- Job: the fixed half of a prosthetic hand's wrist. It sits in a tube and carries the two plain bearings in which the hand turns.
- Datum: the tube's inner shoulder, z = 0, with z toward the hand.
- Tube: bore 42.6 mm ahead of the shoulder, 42 mm behind it, wall 1.2 mm. Four M4 × 10 screws at 90°, at z = 3.5, pass a 3 mm outer wall and the tube, and hold this part.
- Bearings: two flanged bushes for press fits, neck 19.06 × 2.9 mm, flange 30 × 1 mm. The flanges' outer faces lie at z = −0.3 and z = 7.8.
- A washer of 31.8 mm turns on the rear flange and must touch nothing else.
- A circuit board hangs behind on four M2 screws, on a radius of 18.3 mm, midway between the M4 screws.
- Loads: 520 N of axial clamping, 2.5 N m of torsion, 6 N m of bending.
- Dry, some sweat. 500 a year.

The flange faces fix the length between the bushes' seats: 8.1 − 2 × 1 = 6.1 mm. The two necks fill 5.8 mm of that, so they don't meet.

I make the ring 6.8 mm long. Its rear flange lies in a recess 30.6 mm across and 0.7 mm deep, and stands 0.3 mm proud, which keeps the turning washer off the ring.

The ring is turned from 6061 bar, 42.56 mm across, and rests on the tube's shoulder. The bore is 19 mm for the press fits.

The M4 screws reach 10 − 3 − 1.2 = 5.8 mm into the ring, ample thread in aluminium. At 2.5 N m each carries 2500 / 21.3 / 4 = 29 N. Their holes are tapped right through to the bore, so no tap ends in a blind hole. The four M2 holes also go through, outside the recess. Both sets are drilled in a jig.

The part in CadQuery (millimetres):

```python
"""Wrist ring. The tube's shoulder, z = 0 in the brief, lies at z = 15.5 here; z points toward the hand in both."""

import cadquery as cq

LEAD = 0.3
RUN = 0.04
CUP_SEAT = 42.6
CUP_SCREW_X = 19
CUP_SCREW_ANGLES = (0, 90, 180, 270)
RING_X, RING_L, RING_BORE, RING_RECESS = 15.5, 6.8, 19, 0.7
FRICTION_D = 30
POST_R = 18.3
POST_ANGLES = (45, 135, 225, 315)

ring = (
    cq.Workplane("XY", origin=(0, 0, RING_X))
    .circle((CUP_SEAT - RUN) / 2)
    .circle(RING_BORE / 2)
    .extrude(RING_L)
)
recess = cq.Workplane("XY", origin=(0, 0, RING_X)).circle((FRICTION_D + 0.6) / 2).extrude(RING_RECESS)
ring = ring.cut(recess)

# both ends of the bore, then the outer rims
ring = ring.edges(cq.selectors.RadiusNthSelector(0)).chamfer(LEAD)
ring = ring.faces(">Z").edges(cq.selectors.RadiusNthSelector(-1)).chamfer(LEAD)
ring = ring.faces("<Z").edges(cq.selectors.RadiusNthSelector(-1)).chamfer(0.15)

screw = cq.Workplane("YZ", origin=(0, 0, CUP_SCREW_X)).circle(4 / 2).extrude(CUP_SEAT / 2)  # M4
for angle in CUP_SCREW_ANGLES:
    ring = ring.cut(screw.rotate((0, 0, 0), (0, 0, 1), angle))

ring = (
    ring.faces(">Z")
    .workplane(origin=(0, 0, 0))
    .polarArray(POST_R, POST_ANGLES[0], 360, len(POST_ANGLES))
    .hole(2)  # M2, for the board
)

result = ring
```
